A gripper stays level because a rod above the forearm ties it to a levelling triangle at the elbow. This is that rod; 20 are needed a year.

Datum: the pivot on the triangle; x towards the wrist pivot, y across the arm.
- Pivots 120 mm apart. Triangle and wrist both have their faces at y = 14, with 0.2 mm to be left.
- At each pivot the rod holds a 4 mm brass tube 3.3 mm deep, against a 4 × 4 mm threaded insert.
- The elbow axis lies 30 mm below the triangle's pivot. When the forearm droops 72°, the rod's centre line passes 9.3 mm from that axis. A prong of 5.7 mm radius stands there, y = 16 to 22.
- Pull: up to 85 N when someone knocks the fingertip.

Clearance at the elbow sets the outline. A bar 8 mm wide and centred on the pivots would come within 9.3 − 4 = 5.3 mm of the elbow axis and hit the prong. So the bar is moved 0.8 mm away, flush with the 9.6 mm eyes on the upper side, and passes at 6.1 mm.

The bar is 5 mm thick. It runs 3.8 mm further out at the triangle's end and steps back in between x = 66 and 92. A shallow groove runs along its inner face.

At 85 N the outer run's middle is 8.5 mm from the triangle's, which bends it to about 29 MPa with the groove counted. PLA printed solid on the two pivot faces has its layers along the bar; the outer run and the step need support.

Both seats start at y = 14.2. Bosses make the rod 8.8 mm thick at the triangle and 7.3 mm at the wrist. Each seat is 3.3 + 4 = 7.3 mm deep and reamed to 3.97 mm; at the triangle the other 1.5 mm is a 5 mm well, through which the insert goes in.

The model, in FreeCAD:

```python
"""Upper rod."""

import math
import FreeCAD as App
import Part
from FreeCAD import Vector

FORE_L = 120
HEAD_H = 1.65
BUSH_BORE = 3.1
SHORT_BUSH_L = 6
BUSH_HOLE = 3.97
MOUTH = 0.3  # lead-in of the bush's hole
INSERT_L = 4
INSERT_WELL = 5
GAP = 0.2  # between two links
END_PLAY = 0.1  # under a pivot screw's head
HEAD_OVER_BUSH = HEAD_H - (BUSH_BORE - 3) / 2
LINK_T, ROD_T, ROD_W, EYE_D = 4, 5, 8, 9.6
GROOVE_W, GROOVE_DEEP = 3, 0.8
EDGE = 0.6
LEAD_IN = 0.4
SHORT_DEEP = SHORT_BUSH_L + HEAD_OVER_BUSH - GAP - LINK_T - END_PLAY  # how deep a bush stands in the link that carries it
SEAT_L = SHORT_DEEP + INSERT_L
TRIANGLE_Y = 10
LEVEL_Y = TRIANGLE_Y + LINK_T + GAP  # where the levelling rods meet triangle and wrist
JOG, JOG_FROM, JOG_TO = 3.8, 66, 92
Y_AXIS = Vector(0, 1, 0)


def bar(a, b, width):
    """A bar with round ends about a and b."""
    along = (b - a).normalize() * (width / 2)
    side = along.cross(Y_AXIS)
    return Part.Face(Part.Wire([
        Part.LineSegment(a + side, b + side).toShape(),
        Part.Arc(b + side, b + along, b - side).toShape(),
        Part.LineSegment(b - side, a - side).toShape(),
        Part.Arc(a - side, a - along, a + side).toShape(),
    ]))


def bore(place, d, depth, mouth):
    """A hole with a chamfered mouth."""
    hole = Part.makeCylinder(d / 2, depth, place, Y_AXIS)
    return hole.fuse(Part.makeCone(d / 2 + mouth, d / 2, mouth, place, Y_AXIS))


def bush_seat(place, thick, deep):
    """Grips a bush this deep, against an insert that is melted in from the other side, flush with the face or with the floor of a well."""
    seat = bore(place, BUSH_HOLE, thick, MOUTH)
    well = round(thick - deep - INSERT_L, 3)
    if well > 0:
        floor = place + Y_AXIS * (thick - well)
        seat = seat.fuse(Part.makeCylinder(INSERT_WELL / 2, well, floor, Y_AXIS))
    return seat


def rod_outline(length, y):
    """Two eyes and a bar. A levelling rod's bar is flush with its eyes on the left, away from the upper arm."""
    r = EYE_D / 2
    low = r - ROD_W
    corner = math.sqrt(r**2 - low**2)  # where the bar's lower side meets an eye
    return Part.Face(Part.Wire([
        Part.Arc(Vector(0, y, r), Vector(-r, y, 0), Vector(corner, y, low)).toShape(),
        Part.LineSegment(Vector(corner, y, low), Vector(length - corner, y, low)).toShape(),
        Part.Arc(Vector(length - corner, y, low), Vector(length + r, y, 0), Vector(length, y, r)).toShape(),
        Part.LineSegment(Vector(length, y, r), Vector(0, y, r)).toShape(),
    ]))


def long_edges(rod):
    """The outline of a bent rod, on both its sides."""
    return [e for e in rod.Edges if not isinstance(e.Curve, Part.Line) or e.Length > 1.1 * ROD_W]


def eye_boss(x, z, y0, y1):
    return Part.makeCylinder(EYE_D / 2 - EDGE, y1 - y0, Vector(x, y0, z), Y_AXIS)


first, last = LEVEL_Y + JOG, LEVEL_Y
path = [(-EYE_D, first), (JOG_FROM, first), (JOG_TO, last), (FORE_L + EYE_D, last)]
rod = rod_outline(FORE_L, LEVEL_Y).extrude(Vector(0, JOG + ROD_T, 0))

# the sideways step
points = [Vector(x, y, -EYE_D) for x, y in path + [(x, y + ROD_T) for x, y in reversed(path)]]
step = Part.Face(Part.makePolygon(points + [points[0]])).extrude(Vector(0, 0, 2 * EYE_D))
rod = rod.common(step).removeSplitter()
rod = rod.makeChamfer(LEAD_IN, long_edges(rod))

groove_z = (EYE_D - ROD_W) / 2
groove = bar(Vector(EYE_D, first, groove_z), Vector(JOG_FROM - GROOVE_W, first, groove_z), GROOVE_W)
rod = rod.cut(groove.extrude(Vector(0, GROOVE_DEEP, 0)))

rod = rod.fuse(eye_boss(0, 0, LEVEL_Y, first + ROD_T)).removeSplitter()
rod = rod.fuse(eye_boss(FORE_L, 0, LEVEL_Y, LEVEL_Y + SEAT_L)).removeSplitter()
rod = rod.cut(bush_seat(Vector(0, LEVEL_Y, 0), JOG + ROD_T, SHORT_DEEP))
rod = rod.cut(bush_seat(Vector(FORE_L, LEVEL_Y, 0), SEAT_L, SHORT_DEEP))

result = rod.removeSplitter()
Part.show(result)
```
